While a disconnector's blades travel, this cam must keep a rod pushed 8 mm into the breaker's box, and let it out again with the blades fully closed or open. Seen from the right end, with angles anticlockwise from the rod in the closed position, the 24.9 mm shaft opens by turning 90° clockwise and has a 6 mm cross hole at 135°; the rod, 12 mm thick with a round nose, points at the shaft's axis and rests 32 mm from it, its guide stands at 46 mm, and a frame sheet passes 33.6 mm from the axis at 120°. The rod's spring presses with about 20 to 40 N, but if the breaker is closed the rod is blocked and a forced lever brings 144 N·m; the cam runs unlubricated in rain and frost, 600 a year.

The rod has to move early and stay in, so the cam is a lobe with a long dwell. From a land of 32 mm radius it rises to 40 mm between 5° and 18°, holds until 72°, and falls again by 85°. The lands run 10° past both end positions, so the nose is always supported there.

The rise is about 45°: 8 mm over some 8 mm of rim. It moves the rod within the shaft's first degrees, yet the side thrust on the rod is only about equal to the push, before friction. A forced lever presses the blocked rod with 144 N·m / 35 mm = 4.1 kN, which is to be tested.

The lobe leaves 6 mm to the rod's guide. Where no land is needed the plate drops to a 40 mm hub, so that it passes the frame sheet with 3.5 mm to spare.

It is milled from 304 stainless, since the rod would rub any coating off the rim. Its 12 mm thickness matches the rod, and a 6 mm spring pin fixes it to the shaft.

The part in CadQuery (millimetres):

```python
"""Interlock cam. The lobe holds the rod in while the blades travel; +x faces the rod when they are closed."""

from math import cos, radians, sin
import cadquery as cq


def polar(centre, radius, angle):
    return (centre[0] + radius * cos(radians(angle)), centre[1] + radius * sin(radians(angle)))


ZERO = (0, 0)
SHAFT_D = 25
SHAFT_TURN = 90
ARM_WAY = 225  # of the pins at the shaft's ends; the cam's own pin is square to them
HUB_PIN_D, PLATE_HUB_R, PINS_WAY = 6, 20, ARM_WAY - 90  # spring pins through the cross shaft
BUSH_D = 35
LOCK_LIFT = 8
LOCK_CAM_R, LOCK_CAM_T, LOCK_CAM_LAND, LOCK_RAMP = 32, 12, 10, (5, 18)  # its ramps rise at 45 degrees


def cross_holes(d, way, *heights):
    """Holes for spring pins across the z axis of the shaft or hub."""
    plane = cq.Plane(origin=(0, 0, 0), xDir=(0, 0, 1), normal=(*polar(ZERO, 1, way), 0))
    return cq.Workplane(plane).pushPoints([(z, 0) for z in heights]).circle(d / 2).extrude(BUSH_D, both=True)


start, end = LOCK_RAMP
ramp = [(LOCK_CAM_R + LOCK_LIFT * part, start + (end - start) * part) for part in (0, 0.5, 1)]
rise = [polar(ZERO, r, a) for r, a in ramp]
fall = [polar(ZERO, r, SHAFT_TURN - a) for r, a in ramp]
first, last = -LOCK_CAM_LAND, SHAFT_TURN + LOCK_CAM_LAND

# the inside corners of the outline: at the hub and at the feet of the ramps
corners = [polar(ZERO, PLATE_HUB_R, first), rise[0], fall[0], polar(ZERO, PLATE_HUB_R, last)]

cam = (
    cq.Workplane("XY")
    .moveTo(*corners[0])
    .lineTo(*polar(ZERO, LOCK_CAM_R, first))
    .threePointArc(polar(ZERO, LOCK_CAM_R, (first + start) / 2), rise[0])
    .threePointArc(rise[1], rise[2])
    .threePointArc(polar(ZERO, LOCK_CAM_R + LOCK_LIFT, SHAFT_TURN / 2), fall[2])
    .threePointArc(fall[1], fall[0])
    .threePointArc(polar(ZERO, LOCK_CAM_R, (last + SHAFT_TURN - start) / 2), polar(ZERO, LOCK_CAM_R, last))
    .lineTo(*corners[3])
    .threePointArc(polar(ZERO, PLATE_HUB_R, SHAFT_TURN / 2 + 180), corners[0])
    .close()
    .moveTo(0, 0)
    .circle(SHAFT_D / 2)
    .extrude(LOCK_CAM_T / 2, both=True)
)
cam = (
    cam.edges("|Z")
    .filter(lambda e: any((e.Center() - cq.Vector(x, y, 0)).Length < 0.1 for x, y in corners))
    .fillet(5)
)
cam = cam.cut(cross_holes(HUB_PIN_D, PINS_WAY, 0))

result = cam
```
